A drone's avionics sit over a round hatch, 236 mm across, in the upper deck. They need a carrier that lifts off in one piece. Datum: hatch centre; y points to the nose.

- Deck: captive M4 nuts at x = ±70, y = ±121.
- Flight controller: four gel mounts with M4 studs 6 mm long, at x = ±38, y = ±42. Each has a stiffness of 0.3 N/mm, and together they carry 0.43 kg. The carrier must be much stiffer than they are.
- Radio and stop receiver, under 0.1 kg each: M3 screws from below at x = ±23, y = ±95.
- Leads go down through the hatch at x = ±64, anywhere from y = −97 to 97.
- Room: a 330 mm circle under the cover.
- Dry, with rotor vibration at 20 to 28 Hz.
- 40 a year.

The hatch must be bridged, yet stay open at the sides for the leads. That gives the plate its shape: 164 × 266 mm overall, with a waist 92 mm wide over a length of 210 mm. The waist's edges are 46 mm from the middle, 18 mm clear of the leads' centres.

It is 2 mm 6061-T6, laser-cut. As a strip 92 mm wide on a 242 mm span, loaded in the middle, it has a stiffness of 48 × 69,000 × 61 / 242³ = 14 N/mm. The four gel mounts together have 1.2 N/mm, so nearly all the movement stays in the gel, where it was planned.

The mounts' studs need threads that 2 mm of sheet cannot give, so 5.4 mm holes take pressed-in M4 nuts; these are drilled for a true fit. They also decide the alloy: common steel press-in nuts bite only into sheet of up to about 80 HRB, and 6061-T6 has about 60. 7075-T6 has about 87, so in it they could spin or drop out with the flight controller's mounts, and the strip would be only 3% stiffer. Radio and receiver sit near the ends, close to the deck screws. The plate is anodised.

CAD program (CadQuery, mm):

```python
"""Tray. Bridges the hatch; the leads come up beside its waist."""

import cadquery as cq

CLEAR = {3: 3.4, 4: 4.5, 5: 5.5, 6: 6.6}
CLINCH_HOLE = 5.4  # for steel press-in nuts; the sheet is 6061-T6, as 7075-T6 is too hard for them
TRAY, TRAY_SCREWS, TRAY_WAIST = (164, 266, 2), (140, 242), (92, 210)
DAMPERS = (76, 84)
RADIO_Y = 95
RADIO_SCREWS = 46


def grid(a, b):
    return [(x * a / 2, y * b / 2) for x in (-1, 1) for y in (-1, 1)]


RADIO_FEET = [(x * RADIO_SCREWS / 2, 0) for x in (-1, 1)]
RADIO_HOLES = [(x, side * RADIO_Y) for side in (-1, 1) for x, _ in RADIO_FEET]

waist = (
    cq.Workplane("XY")
    .rarray(TRAY_WAIST[0] + TRAY[0], 1, 2, 1)
    .rect(TRAY[0], TRAY_WAIST[1])
    .extrude(TRAY[2])
    .edges("|Z")
    .fillet(8)
)
tray = cq.Workplane("XY").rect(*TRAY[:2]).extrude(TRAY[2]).edges("|Z").fillet(10).cut(waist)

for places, d in ((grid(*TRAY_SCREWS), CLEAR[4]), (grid(*DAMPERS), CLINCH_HOLE), (RADIO_HOLES, CLEAR[3])):
    tray = tray.faces(">Z").workplane(origin=(0, 0, 0)).pushPoints(places).hole(d)

result = tray
```
